- Closes the underside of a robot arm's foot, so that dust and splashes stay out of the wiring. It comes off for service.
- The foot has a round recess, 105.6 mm across and 2.5 mm deep, measured from the table face. Inside it is an 87 mm opening.
- The recess floor has four M3 threads, equally spaced on a 94 mm circle.
- The same floor has a groove from 99.5 to 103.5 mm diameter, 1.15 mm deep, with a 1.5 mm O-ring that must be pressed flat.
- The foot stands on a flat table, and nothing may touch that table inside the recess.
- No load beyond the O-ring's push. Indoor air, some oil mist.
- 400 a year.

This is a lid that must press an O-ring evenly and stay off the table. A flat disc does it. I laser cut it from 5052 sheet, then drill and countersink it.

The disc is 105 mm across. That leaves 0.3 mm of play all round in the recess and covers the whole groove, with 0.75 mm to spare outside it. The ring is squeezed from 1.5 to 1.15 mm.

Thickness follows from two limits. The recess is 2.5 mm deep, and a sunk M3 head needs 1.66 mm. Sheet of 2 mm fits both: the heads lie flush, a short straight hole remains under each cone, and the plate's outer face stays 0.5 mm above the table. The four holes are 3.4 mm on the 94 mm circle. They lie inside the O-ring, so water that creeps past a screw head can run between plate and recess floor into the foot, without meeting the thread. Thread locker keeps the screws tight but can't seal that path. Each head is therefore bedded in neutral-cure silicone sealant, renewed whenever the plate has been off.

The model, in build123d:

```python
"""Floor plate. z = 0 is its outer face, 0.5 mm off the table when fitted; +z points down to the table."""

import math
from build123d import *

FLOOR_R = 52.5
FLOOR_T = 2
FLOOR_SCREW_R = 47
SUNK = 2.24  # head of an ISO 10642 screw, in diameters
DOWN = (Align.CENTER, Align.CENTER, Align.MAX)


def ring_of(pcd, n, z=0, start=0):
    return [Rot(0, 0, start + k * 360 / n) * Pos(pcd / 2, 0, z) for k in range(n)]


def chamfered(profile):
    """The corners (r, z) of a profile whose points may carry a chamfer as a third number."""
    points = []
    for before, (r, z, *size), after in zip(profile[-1:] + profile[:-1], profile, profile[1:] + profile[:1]):
        for other in (before, after) if size else ():
            share = size[0] / math.dist((r, z), other[:2])
            points.append((r + (other[0] - r) * share, z + (other[1] - z) * share))
        if not size and (r, z) not in points:
            points.append((r, z))
    return points


def half_section(profile):
    with BuildSketch(Plane.XZ) as sketch:
        with BuildLine():
            Polyline(*chamfered(profile), close=True)
        make_face()
    return sketch.sketch


def turned(profile):
    with BuildPart() as part:
        revolve(half_section(profile), Axis.Z)
    return part.part


def countersunk(d, depth, mouth=0):
    """Clearance hole for a countersunk screw whose head's top lies on z = 0."""
    head, hole = SUNK * d / 2, d / 2 + 0.2
    rim = mouth / 2 or head + 1
    return turned([(0, 2), (rim, 2), (rim, rim - head), (hole, hole - head), (hole, -depth), (0, -depth)])


with BuildPart() as plate:
    Cylinder(FLOOR_R, FLOOR_T, align=DOWN)
    with Locations(*ring_of(2 * FLOOR_SCREW_R, 4)):
        add(countersunk(3, 3), mode=Mode.SUBTRACT)

result = plate.part
```
